- The post joins the base plate and the deck of a small laboratory instrument at one corner, and holds the ends of two wall panels.
- 1,200 a year, four to a machine; the same piece should serve all corners.
- Datum: centre of the plates' 24 mm corner radius, with x and y pointing out of the housing.
- The plates lie 112 mm apart. At (11.3, 11.3) countersunk M4 screws reach 7 mm past each plate, save the upper one at one corner.
- Panels are 1.5 mm sheet with 0.07 mm of paint on each face, 111.5 mm high. Their outer faces lie 22.2 mm from the datum, and their ends reach 2.7 mm past it. They slide in lengthwise.
- A hand leaning on the machine can press one post with up to 42 N; the lift can pull the plates apart with 45 N.
- The outside is wiped with 70 % ethanol.

Everything the post has to do, apart from its threads, is the same along its whole length. That suits an extrusion: 1,200 × 112 mm is about 135 m a year from one die, in 6063, sawn, faced and tapped, then nickel plated.

The section is a quarter ring of 23.5 mm outer radius and 2.5 mm wall, so it stays 0.5 mm inside the plates' edge. It is symmetrical about its diagonal, so one profile fits all four corners.

At each end of the ring is a groove 1.9 mm wide. A painted panel is 1.64 mm thick, which leaves about 0.25 mm to slide. The panel sits 3.7 mm deep, with over 0.2 mm left at the bottom of the groove for length errors.

The screw port is 8 mm across with a 3.3 mm bore, the core size for M4, so the ends are tapped without drilling. That leaves 2 mm of metal round the thread. A 3 mm web ties the port to the ring. The thread is 13 mm deep for a screw that enters 7 mm.

The model, in FreeCAD:

```python
"""Corner post."""

import FreeCAD as App
import Part
from FreeCAD import Vector

POST_H = 112
POST_R, POST_WALL, POST_PORT = 23.5, 2.5, 11.3  # wall and screw port
PANEL_T = 1.5
PANEL_R = 22.2
PANEL_LAP = 2.7
GROOVE_W = 1.9
PITCH = {2: 0.4, 2.5: 0.45, 3: 0.5, 4: 0.7, 5: 0.8, 16: 1}


def block(xs, ys):
    """A post-high box between two x and two y."""
    return Part.makeBox(xs[1] - xs[0], ys[1] - ys[0], POST_H, Vector(xs[0], ys[0], 0))


def track(p, q, width):
    """A post-high, round-ended band between two points."""
    along = (q - p).normalize() * (width / 2)
    side = Vector(-along.y, along.x, 0)
    wire = Part.Wire([
        Part.Arc(p + side, p - along, p - side).toShape(),
        Part.LineSegment(p - side, q - side).toShape(),
        Part.Arc(q - side, q + along, q + side).toShape(),
        Part.LineSegment(q + side, p + side).toShape(),
    ])
    return Part.Face(wire).extrude(Vector(0, 0, POST_H))


def post_body():
    end = (-1, 5)
    port = Vector(POST_PORT, POST_PORT, 0)
    wall = Part.makeCylinder(POST_R, POST_H, Vector(0, 0, 0), Vector(0, 0, 1), 90)
    wall = wall.cut(Part.makeCylinder(POST_R - POST_WALL, POST_H))
    parts = [
        block((end[0], 0), (POST_R - POST_WALL, POST_R)),
        block((POST_R - POST_WALL, POST_R), (end[0], 0)),
    ]
    for xs, ys in ((end, (19, 22)), ((19, 22), end)):
        parts.append(block(xs, ys))
    parts.append(Part.makeCylinder(4, POST_H, port))
    parts.append(track(port, Vector(14.8, 14.8, 0), 3))
    body = wall.multiFuse(parts).removeSplitter()

    middle = PANEL_R - PANEL_T / 2
    along, across = (end[0], PANEL_LAP + 0.3), (middle - GROOVE_W / 2, middle + GROOVE_W / 2)
    body = body.cut(block(along, across))
    body = body.cut(block(across, along))
    return body.cut(Part.makeCylinder((4 - PITCH[4]) / 2, POST_H, port))


post = post_body()
for z in (POST_H - 13, 0):
    post = post.cut(Part.makeCylinder(4 / 2, 13, Vector(POST_PORT, POST_PORT, z)))

result = post.removeSplitter()
Part.show(result)
```
